A microscope looks down at the wafer inside a dicing saw, where the blade throws slurry about. The hood goes under the microscope's sheet floor, the datum, which is 1.21 thick and has a 19 hole on the optical axis. Above the floor is an aluminium arm with two M3 threads, 16.5 to each side of the axis. Clean air flows down around the lens and leaves through the hood, to keep spray from rising. The wafer passes 26 below the floor at the lowest position, and the hood must stay at least 5 above it. The picture needs a clear opening of 10. The hood carries no load and is rinsed daily; 200 a year.

What keeps the lens dry is the speed of the air at the mouth. The bore of 19 continues the floor's hole for 10, then narrows to 12 for the last 7. That makes the air leave (19/12)² = 2.5 times as fast, and still clears the picture by 1 all round.

At 17 high the hood ends 9 above the wafer. Its rim is 44 across, to take the screws at 16.5, and the outside tapers to 24 at the tip. The two M3 heads are sunk from below, so that nothing hangs lower than the cone.

Being round, it is turned from 304 bar in little time; the screw holes are drilled and counterbored afterwards. Passivated stainless needs no coating that slurry could wear off.

The model, in build123d:

```python
"""Lens hood."""

from dataclasses import dataclass, replace
from build123d import *

UP = (0, 0, 1)
SIDES = (-1, 1)
CUT = Mode.SUBTRACT
THIN = 1.21
BLADE_AT = (-60, 335, 965)
SPINDLE_X, BLADE_Y, SPINDLE_Z = BLADE_AT
SCOPE_XS = (31, 96)
SCOPE_ZS = (965, 1184)
SCOPE_X = sum(SCOPE_XS) / 2
LENS_BORE = 19
LENS_HOOD_D, LENS_HOOD_TIP_D, LENS_HOOD_H, LENS_HOOD_RIM, APERTURE_D = 44, 24, 17, 9, 12


def facing(point, way):
    """The place at point whose Z looks along way."""
    return Plane(point, z_dir=way).location


LENS_HOOD = Pos(SCOPE_X, BLADE_Y, SCOPE_ZS[0])
HEADS = {"Cap": {3: (5.5, 3), 4: (7, 4), 5: (8.5, 5), 6: (10, 6), 8: (13, 8), 12: (18, 12)}, "Button": {3: (5.7, 1.65), 4: (7.6, 2.2)}, "Sunk": {3: (6.72, 1.86)}}
CLEARANCE = {3: 3.4, 4: 4.5, 5: 5.5, 6: 6.6, 8: 9, 12: 13.5}
RIVET_NUT_D = {3: 5, 4: 6, 5: 7}
CLINCH_NUTS = {3: (4.2, 6.3, 1.5), 4: (5.4, 7.9, 2)}


@dataclass(frozen=True)
class Fixing:
    """Like screws. Each place lies under a head; the shank passes grip before its thread bites. A thin wall has a nut."""
    head: str
    d: int
    length: int
    grip: float
    places: tuple
    nut: str = ""
    wall: float = 0

    @property
    def name(self):
        return f"{self.head} screw M{self.d}x{self.length}"

    @property
    def nut_name(self):
        return f"{self.nut} nut M{self.d}"

    @property
    def hole(self):
        return RIVET_NUT_D[self.d] if self.nut == "Rivet" else CLINCH_NUTS[self.d][0] if self.nut else self.d

    def in_tube(self):
        return replace(self, nut="Rivet", wall=0)

    def in_sheet(self, wall):
        return replace(self, nut="Clinch", wall=wall)

    def at(self, *places):
        return replace(self, places=tuple(place * seat for place in places for seat in self.places))

    def seen_from(self, place):
        return self.at(place.inverse())


def fixing(head, d, length, way, grip, seats):
    return Fixing(head, d, length, grip, tuple(facing(seat, -Vector(way)) for seat in seats))


LENS_HOOD_SCREWS = fixing("Cap", 3, 16, UP, 8 + THIN, [(SCOPE_X + s * 16.5, BLADE_Y, SCOPE_ZS[0] - 8) for s in SIDES])


def rounds(places, d, zs, mode=Mode.ADD):
    with Locations(*[place * Pos(0, 0, sum(zs) / 2) for place in places]):
        Cylinder(d / 2, abs(zs[1] - zs[0]), mode=mode)


def clear(screws, sink=0):
    """Clearance holes, countersunk or counterbored sink deep."""
    head_d, head_h = HEADS[screws.head][screws.d]
    rounds(screws.places, CLEARANCE[screws.d], (-screws.grip, 0), CUT)
    if sink:
        rounds(screws.places, head_d + 1, (0, sink), CUT)
    if screws.head == "Sunk":
        with Locations(*[place * Pos(0, 0, -head_h / 2) for place in screws.places]):
            Cone(screws.d / 2, head_d / 2, head_h, mode=CUT)


def outline(points):
    """A face through (u, v), or (u, v, radius) at a rounded corner."""
    area = sum(a[0] * b[1] - b[0] * a[1] for a, b in zip(points, points[1:] + points[:1]))
    with BuildSketch(mode=Mode.PRIVATE) as sketch:
        Polygon(*[p[:2] for p in points[::1 if area > 0 else -1]], align=None)
        for u, v, radius in (p for p in points if len(p) == 3):
            fillet(sketch.vertices().sort_by_distance((u, v, 0))[0], radius)
    return sketch.sketch


def turned(profile, axis="Z", mode=Mode.ADD):
    """Revolves (radius, height) about Z, or (radius, y) about Y."""
    plane, line = {"Z": (Plane.XZ, Axis.Z), "Y": (Plane.XY, Axis.Y)}[axis]
    revolve(plane * outline(profile), line, mode=mode)


r, floor = LENS_HOOD_D / 2, -LENS_HOOD_RIM - 1
with BuildPart() as p:
    turned([(APERTURE_D / 2, -LENS_HOOD_H), (LENS_HOOD_TIP_D / 2, -LENS_HOOD_H), (r, -LENS_HOOD_RIM), (r, 0), (LENS_BORE / 2, 0), (LENS_BORE / 2, floor), (APERTURE_D / 2, floor)])
    clear(LENS_HOOD_SCREWS.seen_from(LENS_HOOD), sink=9)

result = p.part
```
